- Part of a slip clutch in a robot joint's brake. A steel star wheel, 1.52 mm thick with a 35 mm bore, is caught by a pin, and must then slip on the motor shaft before the gear breaks.
- The washer lies on each side of the star, and once more under the spring that presses the stack together with 125 N.
- The shaft is 34.9 mm across there, with one flat 16.3 mm from its axis.
- Slip torque at the shaft: 1.5 to 2.1 N·m. The gear's own loss adds to it, and at 2.1 N·m brings the gear to the 284 N·m that it bears for a moment. Only the star may slip, never the washer on the shaft.
- It runs dry, and slips only when the power fails while the joint turns.
- Room: 50 mm across; every tenth of thickness lengthens the joint.
- Nine to an arm, 36,000 a year.

Dry bronze on steel rubs at 0.3 to 0.4 without seizing, so the washer is phosphor bronze. With a 45 mm outside and a 35 mm bore, the mean friction radius is 20 mm. Two faces then hold 2 x 0.3 x 125 x 0.02 = 1.5 N·m at the least, and 2.0 N·m at a friction of 0.4. Both ends only just meet their limits, and the spring's force must lie between 125 and 131 N. Wave springs stray by some 10%, which gives 1.35 to 2.2 N·m, so the stack as drawn misses at both ends. The spring must be ordered at 115 N instead, measured on arrival at its fitted height of 4.6 mm, and brought between 125 and 131 N with 0.1 mm shims under it. It is 7.4 mm long when free, so each shim adds 115 x 0.1 / 2.8 = 4 N. The shims take up the spring's own room, and don't lengthen the joint.

A flat in the bore, 16.4 mm from the axis, makes the washer turn with the shaft. It takes about 1 N·m, which presses some 160 N on the flat's end.

At 0.46 mm thick, three washers add only 1.4 mm to the stack. A flat piece in this number is blanked from strip in a compound die, which cuts bore and rim in one stroke and keeps them concentric. Tumbling takes off the burr that would otherwise score the star.

CAD program (build123d, mm):

```python
"""Large friction washer."""

from dataclasses import dataclass
from build123d import *

@dataclass(frozen=True)
class Joint:
    """One size of module. It turns about z, with the lid at +z, the output at -z and the side port along +x."""
    name: str
    r: float  # barrel
    end_r: float  # its chamfered output end
    wall: float
    out: float  # middle of the flat ring at the output
    port: float  # middle of the flat ring at the side port
    ring_r: float
    ring_w: float
    rim: float  # the lid's sloping seat, on the axis
    slope: float
    lid_top: float
    lid_corner: float
    lid_wall: float
    lid_screw: float
    pillar_r: float
    pillar_angles: tuple
    pillars: tuple  # lengths under and over the drive board
    window: tuple  # wire way into the side port: width, from z, to z
    thread: float  # of the gear's screws
    gear_r: float
    gear_seat: float
    gear_screws: tuple  # radius, count, length
    gear_flange: tuple  # thickness of the hat's brim and of the bearing's outer ring
    roller_r: float
    tooth_r: float
    spline: tuple  # circular spline: radius, from z, to z
    out_screws: tuple  # radius, count, length
    flange_t: float
    cam: tuple  # wave generator's hub: bore radius, radius of its ground seal track
    nut: tuple  # the cam's ring nut: pitch, thickness
    flats: tuple  # on the motor shaft, from its axis: for the cam, for the friction washers
    shaft_r: float
    tube_r: float
    bearing: tuple  # outer radius, width, z of the front one
    snap_ring: tuple  # over the front bearing: groove radius, thickness, width
    tube_bearing: tuple  # outer radius, width
    seal: tuple  # outer radius, width
    tube_seal: tuple  # outer radius, width
    hub: tuple  # the housing's bearing hub: radius, lower end, upper end
    stator: tuple  # outer radius, inner radius, stack length, end winding
    rotor_bore_r: float
    brake_r: float  # the star wheel's seat
    star: tuple  # root radius, tip radius, arms
    clutch: tuple  # friction washers' outer radius, spring's free length and force
    circlip: tuple  # DIN 471: groove radius, thickness, width at the back, lug, plier hole
    solenoid: tuple  # radius, angle
    coil: tuple  # the solenoid's diameter, height and nose thread
    pin_d: float
    encoder_r: float
    spacer: float
    lead_angle: float
    reader_angle: float

    end = property(lambda j: -j.out + j.ring_w / 2 + WEAR_RING_GAP)
    nut_z = property(lambda j: j.spline[1] + 1.5 + j.tube_seal[1])
    nut_top = property(lambda j: j.nut_z + j.nut[1])
    nut_r = property(lambda j: j.tube_seal[0] - 1)
    snap_z = property(lambda j: j.bearing[2] + j.bearing[1])
    web = property(lambda j: STACK_Z - j.stator[3] - 1.2)
    sleeve_r = property(lambda j: j.stator[0] + j.wall)
    star_z = property(lambda j: STACK_Z + j.stator[2] + j.stator[3] + 0.7)
    clutch_z = property(lambda j: STACK_Z + j.stator[2] + 0.2)
    clutch_h = property(lambda j: j.star_z - j.clutch_z - 2 * WASHER_T)
    clip_z = property(lambda j: j.star_z + STAR_T + WASHER_T)
    plate_z = property(lambda j: j.star_z + 6.3)
    plate_top = property(lambda j: j.plate_z + PLATE_T)
    plate_r = property(lambda j: j.r - j.wall - 1.2)
    rear_z = property(lambda j: j.clip_z + j.circlip[1] + CLIP_LAND)
    hub_top = property(lambda j: j.rear_z + j.bearing[1] + WAVE_T + 1)
    reader_z = property(lambda j: j.plate_top + j.spacer)
    motor_ring_z = property(lambda j: j.reader_z - READ_GAP - ENCODER_T)
    tube_bearing_z = property(lambda j: j.reader_z - READ_GAP - j.tube_bearing[1])
    shaft_top = property(lambda j: j.tube_bearing_z - 0.2)
    spigot_r = property(lambda j: j.tube_r + 2)
    output_ring_z = property(lambda j: j.reader_z + READER_T + READ_GAP)
    board_z = property(lambda j: j.plate_top + j.pillars[0])
    board_r = property(lambda j: j.r - j.wall - 0.8)
    pillar_top = property(lambda j: j.board_z + BOARD_T + j.pillars[1])
    wire_r = property(lambda j: (j.sleeve_r + j.board_r) / 2)
    eye_r = property(lambda j: j.wire_r - PORT_NOTCH + CLIP_EYE)


LARGE = Joint(
    "Large", r=57.5, end_r=57, wall=3, out=66, port=71.8, ring_r=56, ring_w=12, rim=40.5, slope=19,
    lid_top=70, lid_corner=11, lid_wall=2.5, lid_screw=12, pillar_r=49.5, pillar_angles=(45, 135, 225, 315),
    pillars=(20, 16), window=(22, -9, 33),
    thread=4, gear_r=55, gear_seat=-22, gear_screws=(51, 12, 25), gear_flange=(3, 14), roller_r=43, tooth_r=32,  # size 25
    spline=(42, -53, -42), out_screws=(36.5, 16, 25), flange_t=6, cam=(13.5, 17.5), nut=(1, 4.5), flats=(12.7, 16.3),
    shaft_r=15, tube_r=10, bearing=(21, 7, -25), snap_ring=(21.6, 1.5, 2.3), tube_bearing=(13.5, 4),
    seal=(21, 4), tube_seal=(17.5, 5), hub=(24.5, -30.5, -14.5), coil=(16, 16, 10), pin_d=5,
    stator=(42.5, 30, 18, 5), rotor_bore_r=20, brake_r=17.5, star=(31, 39, 6), clutch=(22.5, 7.4, 125),
    circlip=(16.5, 1.5, 3.9, 5.6, 2.5), solenoid=(36.5, 180), encoder_r=27.5, spacer=11, lead_angle=90, reader_angle=270)
WEAR_RING_GAP = 1.2
STACK_Z = -12
STAR_T = 1.52
WASHER_T = 0.46
WAVE_T = 1
CLIP_LAND = 1.5
PLATE_T = 4
ENCODER_T, READ_GAP, READER_T, BOARD_T = 2.5, 1.4, 1, 1.6
PORT_NOTCH = 4.5
CLIP_EYE = 3.5
ABOVE = (Align.CENTER, Align.CENTER, Align.MIN)
CUT = Mode.SUBTRACT
j = LARGE

with BuildPart() as part:
    with BuildSketch() as bore:
        Circle(j.brake_r)
        split(bisect_by=Plane.YZ.offset(j.flats[1] + 0.1), keep=Keep.BOTTOM)
    Cylinder(j.clutch[0], WASHER_T, align=ABOVE)
    extrude(bore.sketch, WASHER_T, mode=CUT)

result = part.part
```
